A small trim piece finishes the raised notch in a racing quadcopter's centre cover and passes on the clamping force of the three M3 screws that hold the cover's front. From the front screw's axis and the floor of its socket (x right, y forward, z up, in mm), the other screws are at (±25.5, -38), all three sockets are 9.4 mm across with floors at z = 0, and the cover's facets run through (0, 5.5, 6), (±22, -4, 13), (±34, -48, 2), (±22, -43.5, 0), (±9, -15, 3) and (0, -6, 2). Screw heads are 5.7 mm across and should sink below the surface, both pieces are painted and vary by a few tenths, and 40 are needed yearly.

The trim follows the cover's facets as a horseshoe 67 mm wide, 3 mm thick in height. A shape like that, at 40 a year, suits filament printing in PETG. It prints with its facets up, so the visible side has no support marks.

A screw that pressed on sloping facets would push the trim sideways. Three round feet therefore reach down to the level socket floors. The heads seat 4.5 mm above those floors, in 6.4 mm wells, and the force goes straight through the feet into the cover's posts. If the underside lay on the cover's facets with no gap, the slopes could touch before the feet do. The feet can shift 0.45 mm in their sockets, which on slopes of up to 0.6 in 1 takes 0.27 mm of height, and 0.3 mm of scatter in each piece brings that to 0.87 mm. Between the feet, the underside therefore stands 1 mm above the facets, which leaves 0.13 mm at worst.

The feet are 8.5 mm across in 9.4 mm sockets. This play of 0.9 mm takes up the scatter of both pieces and their paint, so the trim always drops in. The screw holes are 3.5 mm for the same reason. Outer corners are rounded to 1.5 mm.

The model, in CadQuery:

```python
"""Notch trim, placed as in the aircraft: the front screw's axis meets the floor of its socket at (0, 7, 164)."""

import cadquery as cq


def pairs(*places):
    """Each place and its twin on the left."""
    return [(side * x, *rest) for x, *rest in places for side in (1, -1)]


def whole(half):
    """A symmetric outline from its right half."""
    return [*half, *((-x, y) for x, y in reversed(half) if x)]


PRINTED_HOLE = 3.5
HEAD_ROOM = 6.4
COVER_TOP = 177
TRIM_T = 4  # from the cover's facets to the trim's top
TRIM_GAP = 1  # from the cover's facets to the trim's underside, so that only the feet touch
TRIM_SCREWS = [(0, 7, 168.5), *pairs((25.5, -31, 168.5))]  # x, y, height of the head's seat
TRIM_FOOT_D = 8.5
TRIM_FOOT_Z = 164
COVER = {
    "crown": (0, 12.5, 170), "brow": (22, 3, COVER_TOP), "corner": (34, -41, 166),
    "arch1": (0, 1, 166), "arch2": (9, -8, 167), "arch3": (22, -36.5, 164),
}
TRIM_FACETS = "crown brow arch1, arch1 brow arch2, brow arch3 arch2, brow corner arch3"


def facet_list(facets):
    return [facet.split() for facet in facets.split(",")]


def faceted(corners, facets, start, height):
    """The flat facets, raised by `start` and extruded upright by `height`."""
    body = cq.Workplane()
    for facet in facet_list(facets):
        points = [cq.Vector(*corners[name]) + cq.Vector(0, 0, start) for name in facet]
        face = cq.Face.makeFromWires(cq.Wire.makePolygon(points, close=True))
        body = body.union(cq.Solid.extrudeLinear(face, cq.Vector(0, 0, height)))
    return body


def outline(points, radius):
    """A polygon with rounded corners."""
    return cq.Sketch().polygon([*points, points[0]]).vertices().fillet(radius)


def at(height, places):
    return [(x, y, height) for x, y, *_ in places]


# the feet end inside the trim's thickness
feet = (
    cq.Workplane("XY")
    .pushPoints(at(TRIM_FOOT_Z, TRIM_SCREWS[:2]))
    .circle(TRIM_FOOT_D / 2)
    .extrude(10)
    .intersect(faceted(COVER, TRIM_FACETS, TRIM_T / 2, -30))
)

border = outline(whole([COVER[name][:2] for name in ("crown", "brow", "corner", "arch3")]), 1.5)
trim = (
    faceted(COVER, TRIM_FACETS, TRIM_GAP, TRIM_T - TRIM_GAP)
    .union(feet)
    .mirror("YZ", union=True)
    .intersect(cq.Workplane("XY").placeSketch(border).extrude(2 * COVER_TOP))
)

screws = cq.Workplane("XY").pushPoints(TRIM_SCREWS)
trim = trim.cut(screws.circle(HEAD_ROOM / 2).extrude(10))
trim = trim.cut(cq.Workplane("XY").pushPoints(TRIM_SCREWS).circle(PRINTED_HOLE / 2).extrude(20, both=True))

result = trim
```
